Stacked 150 high, this sheet forms the 75 mm core of an 8-pole servo motor of 10 N m that runs at up to 4,000 rpm. The core is shrunk by 0.09 mm into a 122 mm aluminium bore over 15 mm at each end, and bonded with epoxy between them, where the bore is 122.2 mm. The bore has two round grooves, 16 mm across and centred 53.9 mm from the axis, at 150 and 330 degrees to set its angle; the rotor inside is 72 mm in diameter and needs 1 mm of clearance all round. Twelve coils, each of 38 turns of 1.25 mm wire, are wound in place, one to a tooth, with insulation round them. That makes 900,000 sheets a year.

At 900,000 sheets a year only a progressive die makes sense. The sheet is 0.5 mm M400-50A, coated with a bonding varnish, so the stack is baked into one pack without welds or rivets that would bridge the sheets.

The outside is 122.09 mm and the bore 74 mm. The twelve teeth have parallel sides, 10 mm apart, so the flux density stays even along them. A tooth's flux splits two ways in the yoke, which is about 5.7 mm at its narrowest, rather more than half a tooth.

Each slot has about 215 mm² for two coil sides. Their 76 wires take 93 mm² of copper, and the rest is for insulation and winding room. The slot mouth is 3 mm, and slot corners have a 0.5 mm radius. Two lobes of 15.8 mm sit in the frame's grooves with 0.1 mm of play all round, so they set the angle but do not disturb the shrink fit.

The model, in CadQuery:

```python
"""Stator lamination."""

import math
import cadquery as cq

STATOR_D = 122
SHRINK = 0.09
SLOTS = 12
STATOR_BORE = 74
SHEET = 0.5
TOOTH_W, SLOT_IN, SLOT_OUT, SLOT_MOUTH, SLOT_R = 10, 38.8, 53.5, 3, 0.5
LOBE_D, LOBE_H, LOBE_PLAY, LOBE_ANGLES = 16, 0.9, 0.1, (150, 330)


def polar(radius, angle):
    return radius * math.cos(math.radians(angle)), radius * math.sin(math.radians(angle))


def rotated(point, angle):
    cos, sin = polar(1, angle)
    return point[0] * cos - point[1] * sin, point[0] * sin + point[1] * cos


LOBES = [polar(STATOR_D / 2 + LOBE_H - LOBE_D / 2, a) for a in LOBE_ANGLES]


def slot_corners():
    """One slot on +X, from the lower side of its mouth round to the upper side."""
    half = 180 / SLOTS
    cos, sin = polar(1, half)
    lower = [(STATOR_BORE / 2 - 1, -SLOT_MOUTH / 2), ((SLOT_IN - SLOT_MOUTH / 2 * sin) / cos, -SLOT_MOUTH / 2),
             rotated((SLOT_IN, TOOTH_W / 2), -half), rotated((SLOT_OUT, TOOTH_W / 2), -half)]
    return [*lower, (SLOT_OUT / cos, 0), *[(x, -y) for x, y in reversed(lower)]]


def slot():
    return cq.Workplane("XY").polyline(slot_corners()).close().extrude(SHEET).edges("|Z").fillet(SLOT_R)


lobes = cq.Workplane("XY").pushPoints(LOBES).circle(LOBE_D / 2 - LOBE_PLAY).extrude(SHEET)
bore = cq.Workplane("XY").circle(STATOR_BORE / 2).extrude(SHEET)

lamination = cq.Workplane("XY").circle((STATOR_D + SHRINK) / 2).extrude(SHEET).union(lobes).cut(bore)

slot_tool = slot()
for i in range(SLOTS):
    lamination = lamination.cut(slot_tool.rotate((0, 0, 0), (0, 0, 1), (i + 0.5) * 360 / SLOTS))

result = lamination
```
